- One of two landing legs under a 149 g toy drone. The same piece must fit left and right, turned half round.
- Origin: midway between its two sockets, level with their seats; x outward, y fore and aft, z up; mm.
- Sockets in the belly: 3 mm holes, 6.5 deep, at y ±38, each in a recess 8.4 across by 4.2 fore and aft.
- Screw pads: x -5, y ±34.5, facing down at z -9, for 1.7 screws.
- Belly: along y ±38 its underside slopes from about z -4.1 at x 0 to z -7.4 at x -10.5.
- Floor: z -77.
- Camera: below z -24 it comes within 10 of the socket plane, on the inboard side.
- Takes hard landings on grass, sideways as well as down.
- 200,000 a year.

A leg that gives is better than a leg that breaks, so this is PP, moulded lying flat. It is symmetrical fore and aft, and one mould serves both sides.

It is a single loop: two posts joined by a foot. The posts are 8 x 3.8 mm at the belly, where bending is greatest, and thin to a 4.8 x 2.8 mm rod. They splay 6 mm outward, away from the camera. The foot's middle arches about 2 mm, so the loop stands on its ends. A thin bar joins the posts at z -24.

Pegs 2.8 mm across and 6 mm long enter the sockets and take the sideways push, but with 0.2 mm of play they don't stop the leg from tilting. Each post also has a 1.5 mm ear with a 2 mm hole, and its screw both keeps the peg in and holds against the tilt. The screws sit 9 mm inward of the posts' outer edge, so 1 N outward at the foot, 77 mm down, pulls on the two together with about 77 / 9 = 8.6 N. A 2.4 mm web runs inward beneath the belly and braces the post against sideways landings. The ears' holes cross the draw and need two slides.

The part in FreeCAD (millimetres):

```python
"""Skid. Here z is measured from the seam between the drone's two shells, 12 mm above the sockets' seats; x and y are as in the brief."""

import math
import FreeCAD as App
import Part
from FreeCAD import Vector

SEAM_Z = 89  # seam above the floor
DRAFT = 0.6
RIM_DRAFT = 2
SLIP = 0.2
CLEAR_D = 2
SKID_Y = 38
SKID_SEAT_Z, SKID_PEG_D, SKID_PEG_L = -12, 3, 6
SKID_POST, SKID_ROD, SKID_BAR = (8, 3.8), (4.8, 2.8), (3.6, 2.2)  # across, then fore and aft in the posts, or high in the foot and the bar
SKID_BAR_Z, SKID_KNEE_Z = -36, -44
SKID_FOOT_Z = SKID_ROD[1] / 2 - SEAM_Z
SKID_SPLAY = [(0, 0), (10, 0), (17, 0.2), (25, 2.8), (34, 5), (48, 6), (64, 6)]  # drop below the seat, outward
SKID_LINE = [(SKID_Y, SKID_SEAT_Z), (SKID_Y, -30), (48, -56), (55, SKID_FOOT_Z), (30, SKID_FOOT_Z), (16, -85.5)]  # y, z of half the loop
SKID_BENDS = [35, 75, 7.5, 50, 50]
SKID_BRACE, SKID_BRACE_T = [(0, -16.9), (-6, -18.8), (-10.5, -20.1), (-10.5, -21.3), (-3, -29.5), (0, -30)], 2.4  # x, z of the web under the belly
SKID_SCREW, SKID_EAR_Z, SKID_EAR = (-5, 34.5), -21, 1.5  # behind the web


def slope(angle):
    return math.tan(math.radians(angle))


def fair(rows, column, x, first=0.0):
    """A draughtsman's spline through one column of a table: it starts at the slope first and ends level."""
    xs, ys = [row[0] for row in rows], [row[column] for row in rows]
    steps = [b - a for a, b in zip(xs, xs[1:])]
    rates = [(b - a) / step for a, b, step in zip(ys, ys[1:], steps)]
    slopes = [first] + [0.0] * len(steps)
    for _ in range(12):
        for i in range(1, len(steps)):
            slopes[i] = (steps[i] * (3 * rates[i - 1] - slopes[i - 1]) + steps[i - 1] * (3 * rates[i] - slopes[i + 1])) / (2 * (steps[i - 1] + steps[i]))
    x = min(x, xs[-1])
    i = max(0, sum(x > v for v in xs) - 1)
    u = (x - xs[i]) / steps[i]
    return (1 - u) ** 2 * ((1 + 2 * u) * ys[i] + u * steps[i] * slopes[i]) + u * u * ((3 - 2 * u) * ys[i + 1] + (u - 1) * steps[i] * slopes[i + 1])


def skid_splay(z):
    return fair(SKID_SPLAY, 1, SKID_SEAT_Z - z)


def fillet_polyline(points, radii):
    """The edges, in order, of a polyline with an arc at each inner corner."""
    edges, start = [], points[0]
    for before, corner, after, radius in zip(points, points[1:], points[2:], radii):
        back, ahead = (before - corner).normalize(), (after - corner).normalize()
        half = back.getAngle(ahead) / 2
        trim = radius / math.tan(half)
        first, last = corner + back * trim, corner + ahead * trim
        middle = corner + (back + ahead).normalize() * (radius / math.sin(half) - radius)
        edges.append(Part.LineSegment(start, first).toShape())
        edges.append(Part.Arc(first, middle, last).toShape())
        start = last
    edges.append(Part.LineSegment(start, points[-1]).toShape())
    return edges


def ellipse(center, major, minor):
    return Part.Wire([Part.Ellipse(center + major, center + minor, center).toShape()])


line = [Vector(0, -y, z) for y, z in SKID_LINE] + [Vector(0, y, z) for y, z in SKID_LINE[::-1]]
loop = fillet_polyline(line, SKID_BENDS + SKID_BENDS[::-1])
loop_length = sum(edge.Length for edge in loop)


def centre(u):
    """The point at the fraction u of the loop's length, splayed outward."""
    s, i = u * loop_length, 0
    while i < len(loop) - 1 and s > loop[i].Length:
        s -= loop[i].Length
        i += 1
    edge = loop[i]
    p = edge.valueAt(edge.FirstParameter + (edge.LastParameter - edge.FirstParameter) * s / edge.Length)
    return Vector(skid_splay(p.z), p.y, p.z)


rings = []
for k in range(71):
    u = k / 70
    point = centre(u)
    way = (centre(u + 1e-3) - centre(u - 1e-3)).normalize() if 0 < k < 70 else Vector(0, 0, 2 * u - 1)
    flare = max(0, (point.z - SKID_KNEE_Z) / (SKID_SEAT_Z - SKID_KNEE_Z))
    flare *= flare * (3 - 2 * flare)
    across, along = (rod + (post - rod) * flare for rod, post in zip(SKID_ROD, SKID_POST))
    x_dir = (Vector(1, 0, 0) - way * way.x).normalize()
    rings.append(ellipse(point, x_dir * (across / 2), way.cross(x_dir) * (along / 2)))
skid = Part.makeLoft(rings, True, False, False, 8)

# the web thins by the draft away from the post
web = Part.Face(Part.makePolygon([Vector(x, -SKID_BRACE_T / 2, z) for x, z in SKID_BRACE + SKID_BRACE[:1]]))
web = web.extrude(Vector(0, SKID_BRACE_T, 0))
reach = min(x for x, z in SKID_BRACE)
root, tip = SKID_BRACE_T / 2, SKID_BRACE_T / 2 + reach * slope(RIM_DRAFT)
plan = [(0, -root), (0, root), (reach, tip), (reach, -tip), (0, -root)]
taper = Part.Face(Part.makePolygon([Vector(x, y, SKID_KNEE_Z) for x, y in plan]))
brace = web.common(taper.extrude(Vector(0, 0, SKID_SEAT_Z - SKID_KNEE_Z)))

# the ear has its nominal size at the screw, and a flat top
sections = []
for x in (0, SKID_SCREW[0] - 2.4):
    grow = (x - SKID_SCREW[0]) * slope(DRAFT)
    y = SKID_Y - SKID_SCREW[1] - 0.6 + grow
    z = -SKID_EAR - grow
    sections.append(Part.makePolygon([Vector(x, -y, z), Vector(x, y, z), Vector(x, y, 0), Vector(x, -y, 0), Vector(x, -y, z)]))
ear = Part.makeLoft(sections, True, True)
ear = ear.cut(Part.makeCylinder(CLEAR_D / 2, 4 * SKID_EAR, Vector(SKID_SCREW[0], 0, -2 * SKID_EAR)))

bar = Part.Face(ellipse(Vector(skid_splay(SKID_BAR_Z), 0, SKID_BAR_Z), Vector(SKID_BAR[0] / 2, 0, 0), Vector(0, 0, SKID_BAR[1] / 2)))

peg = Part.makeCylinder((SKID_PEG_D - SLIP) / 2, SKID_PEG_L, Vector(0, 0, SKID_SEAT_Z))
peg = peg.makeChamfer(0.4, [e for e in peg.Edges if e.CenterOfMass.z > SKID_SEAT_Z + SKID_PEG_L - 0.01])

parts = []
for side in (1, -1):
    parts.append(ear.translated(Vector(0, side * SKID_SCREW[1], SKID_EAR_Z)))
    parts.append(brace.translated(Vector(0, side * SKID_Y, 0)))
    parts.append(bar.extrude(Vector(0, side * (SKID_Y + 2.3), 0)))
    parts.append(peg.translated(Vector(0, side * SKID_Y, 0)))
skid = skid.multiFuse(parts).removeSplitter()

result = skid
Part.show(result)
```
